- Keeps fingers and lumps out of the nip where a conveyor's returning belt runs onto a roller.
- Datum: roller axis; s up the belt's 30° slope, n square to it. The roller is 100 mm in diameter, and the belt's inner face touches it at n −50.
- EN 619 allows at most 5 mm between guard and belt or roller.
- Two frame plates stand 542 mm apart, each with a 9 mm hole at s 57.8, n −35.5.
- Worst load: a lump dragged against the bar with 1,420 N, the belt's pull at the gearmotor's rated 85 Nm on a drum of 60 mm radius.
- Hosed down now and then.
- 60 needed a year.

A square bar fits the wedge between a flat belt and a round roller better than a round one, because a whole face lies along the belt. With a 20 mm section centred on the given holes, that face is 4.5 mm from the belt and the nearest edge about 4.1 mm from the roller. Both are under 5 mm.

Taken as simply supported, the bar bends 1.7 mm under 1,420 N in the middle, with 144 MPa. It doesn't reach the roller, and S235 doesn't yield.

It is stock bar, sawn to 542 mm to fit between the plates. Each end is drilled 26 mm deep and tapped M8 for 20 mm, so one screw through each plate holds it. The bar is zinc plated, because bare S235 would rust when hosed.

CAD program (CadQuery, mm):

```python
"""Nip bar. The origin is the bar's own middle, not the roller's axis; x runs along s, y along n and z along the bar."""

import cadquery as cq

SHEET = 3
TAP_DRILL = {8: 6.8, 10: 8.5}
INSIDE = 268  # half the gap between the frame plates, less SHEET
OUTSIDE = INSIDE + SHEET
TAP_DEPTH, DRILL_DEPTH = 20, 26  # blind threads in the bar's ends
TIE_BAR = 20
half = OUTSIDE

bar = cq.Workplane("XY").box(TIE_BAR, TIE_BAR, 2 * half)
for end in (">Z", "<Z"):
    bar = (
        bar.faces(end)
        .workplane()
        .cboreHole(TAP_DRILL[8], 8, TAP_DEPTH, DRILL_DEPTH)  # M8
    )

result = bar
```
